The camera head of a robot turns on a vertical hollow shaft. This piece holds the shaft's bearings on top of the tower. Heights are from the underside of the tower's top plate.

- Top plate: aluminium, 5 mm thick (it may be rolled 0.4 mm thin), with a 44 mm bore and four M4 threads on a 60 mm circle at 45°.
- A gear holder lies flat against the plate's underside, across the bore. Nothing may stick out there.
- Two 6805 bearings (25 x 37 x 7), at heights 2 to 9 and 30 to 37; a spacer on the shaft sets that distance.
- Shaft seal 28 x 40 x 7, ending at height 44.
- The tower's cap has a 49 mm hole from height 42 to 45. The turning flange above starts at 46.
- A hand may push the head with 50 N, 270 mm up.
- Ten a year.

Everything here is round and coaxial, so it is turned from 6061.

**Seats.** Each bearing presses into a 36.98 mm seat from its own end, against a shoulder with a 34.5 mm bore between them. Barrel and upper seats are turned in one chucking; spigot and lower seat follow in bored jaws, which keeps them in line. The seal's 40 mm seat lies over the upper bearing.

**Plate end.** A 43.98 mm spigot centres the housing. It starts 0.6 mm above the plate's underside, so it can't touch the gear holder even when the plate is thin.

**Outside.** The barrel is 48 mm across, to pass the cap's hole, which leaves a 4 mm wall round the seal. A flange 72 mm across and 6 mm thick takes the four M4 screws.

**Load.** 50 N at 270 mm, about 236 above the upper bearing, gives 50 x (236 + 28) / 28 = 471 N on it. The screws see 50 x 265 = 13 N m, or about 156 N each.

The model, in build123d:

```python
"""Pan housing."""

import math
from build123d import *

PLATE_T = 5
CLEAR = {3: 3.4, 4: 4.5, 5: 5.5, 6: 6.6, 8: 9}  # ISO 273 medium
BEARING_GRIP = 0.02
SPIGOT_SHORT = 0.6  # a spigot ends this far inside its plate, which may be rolled 0.4 thin
TOWER_TOP = 1275
CROWN_Z = 1225
PLATE_Z = CROWN_Z + PLATE_T
PAN_BEARING = (25, 37, 7)
PAN_PCD = 60
PAN_SPIGOT = 44
PAN_BEARING_Z = (PLATE_Z + 2, TOWER_TOP - 15)
NECK_SEAL = (28, 40, 7)
CUT = Mode.SUBTRACT


def polar(r, angle):
    return r * math.cos(math.radians(angle)), r * math.sin(math.radians(angle))


def circle_of(pcd, count=4, start=45):
    return [polar(pcd / 2, start + k * 360 / count) for k in range(count)]


def rod(d, z0, z1, places=((0, 0),), mode=Mode.ADD):
    with Locations(*[(p if isinstance(p, Location) else Pos(*p)) * Pos(0, 0, (z0 + z1) / 2) for p in places]):
        Cylinder(d / 2, abs(z1 - z0), mode=mode)


def bore(d, z0, z1, places=((0, 0),)):
    rod(d, z0, z1, places, CUT)


def outline(points, r=0, inset=0):
    with BuildSketch() as shape:
        Polygon(*(points if sum(a[0] * b[1] - a[1] * b[0] for a, b in zip(points, points[1:] + points[:1])) > 0 else points[::-1]), align=None)
        if inset:
            offset(amount=-inset, kind=Kind.INTERSECTION)
        if r:
            fillet(shape.vertices(), r)
    return shape.sketch


def lathe(profile, mode=Mode.ADD):
    """Revolves (radius, z) points about z."""
    revolve(Plane.XZ * outline(profile), Axis.Z, mode=mode)


PAN_HOUSING_H = TOWER_TOP - 1 - PLATE_Z
PAN_HOUSING = [(PAN_SPIGOT / 2 - 0.51, SPIGOT_SHORT), (PAN_SPIGOT / 2 - 0.01, SPIGOT_SHORT + 0.5), (PAN_SPIGOT / 2 - 0.01, PLATE_T),
               (36, PLATE_T), (36, PLATE_T + 6), (24, PLATE_T + 6), (24, PAN_HOUSING_H - 0.5), (23.5, PAN_HOUSING_H)]
PAN_SEAT_R = (PAN_BEARING[1] - BEARING_GRIP) / 2
PAN_LAND, SEAL_SEAT = (PAN_BEARING_Z[0] + PAN_BEARING[2] - PLATE_Z, PAN_BEARING_Z[1] - PLATE_Z), PAN_HOUSING_H - NECK_SEAL[2]
UPPER_SEATS = [(NECK_SEAL[1] / 2 + 0.5, PAN_HOUSING_H), (NECK_SEAL[1] / 2, PAN_HOUSING_H - 0.5), (NECK_SEAL[1] / 2, SEAL_SEAT),
               (PAN_SEAT_R + 0.5, SEAL_SEAT), (PAN_SEAT_R, SEAL_SEAT - 0.5), (PAN_SEAT_R, PAN_LAND[1]), (17.25, PAN_LAND[1])]
LOWER_SEAT = [(17.25, PAN_LAND[0]), (PAN_SEAT_R, PAN_LAND[0]), (PAN_SEAT_R, SPIGOT_SHORT + 0.5), (PAN_SEAT_R + 0.5, SPIGOT_SHORT)]

with BuildPart() as housing:
    lathe(PAN_HOUSING + UPPER_SEATS + LOWER_SEAT)
    bore(CLEAR[4], 0, 20, circle_of(PAN_PCD))

result = housing.part
```
